A line-following classroom robot needs a removable floor that closes its 134 × 95 mm body and carries its line sensors, on dusty floors indoors. Measured from the centre of the floor's inner face, x rearward and y left, the body has M3 threads at x = ±60, y = ±24; the sensors' board hangs inside on two M3 screws at x = −25.2, y = ±21, and its five sensors, each 6.4 mm long in x and 4.8 mm wide, come through at y = 0, ±14 and ±28 and end 5.5 mm below that face. Nothing else may reach lower than the sensors, the motors lie 1 mm above the inner face, and the floor may have to bear the robot's 8 N if it runs aground; 1,000 are needed a year.

With the motors 1 mm above it, the floor has to be flat inside, so it is a plain laser-cut plate with no folds. Aluminium 5052-H32 at 1.5 mm bears 8 N easily on the body's edges, and the 3 mm corner radii are kind to hands.

Five windows, 7 mm long and 6 mm wide, leave 0.3 mm at each end of a sensor and 0.6 mm at each side.

The screws are countersunk so that they catch less on what the robot drives over. At the body screws the sink is 5.3 mm across and 1 mm deep, which leaves 0.5 mm of plain hole. The two sensor screws sit between windows. There the sink is only 4.3 mm across, which keeps 1.85 mm of metal to the window on either side; those heads stand about 1 mm proud, still 3 mm above the sensors' ends. Four spare 3 mm holes lie between the body screws.

The model, in CadQuery:

```python
"""Belly plate."""

import cadquery as cq

LENGTH = 134
WIDTH = 95
SHEET = 1.5
BELLY_R = 3
M3_CLEAR = 3.3
COUNTERSINK_D = 5.3
SENSOR_SINK_D = 4.3
BELLY_SCREWS = [(x, y) for x in (-60, 60) for y in (-24, 24)]
CASTOR_HOLES = [(x, y) for x, _ in BELLY_SCREWS[::2] for y in (-8, 8)]
SPARE_D = 3
SENSOR_X, SENSOR_PITCH, SENSOR_SCREW_Y = -25.2, 14, 21
SENSOR_YS = [k * SENSOR_PITCH for k in range(-2, 3)]
SENSOR_WINDOW = (7, 6)
SENSOR_SCREWS = [(SENSOR_X, -SENSOR_SCREW_Y), (SENSOR_X, SENSOR_SCREW_Y)]
BELLY_SINKS = [(BELLY_SCREWS, COUNTERSINK_D), (SENSOR_SCREWS, SENSOR_SINK_D)]


plate = (
    cq.Workplane("XY")
    .box(LENGTH, WIDTH, SHEET, centered=(True, True, False))
    .edges("|Z")
    .fillet(BELLY_R)
    .faces(">Z")
    .workplane(origin=(0, 0, SHEET))
    .pushPoints([(SENSOR_X, y) for y in SENSOR_YS])
    .rect(*SENSOR_WINDOW)
    .cutThruAll()
    .pushPoints(CASTOR_HOLES)
    .hole(SPARE_D)
)

for spots, sink in BELLY_SINKS:
    plate = (
        plate.faces(">Z")
        .workplane(origin=(0, 0, SHEET))
        .pushPoints(spots)
        .cskHole(M3_CLEAR, sink, 90)
    )

result = plate
```
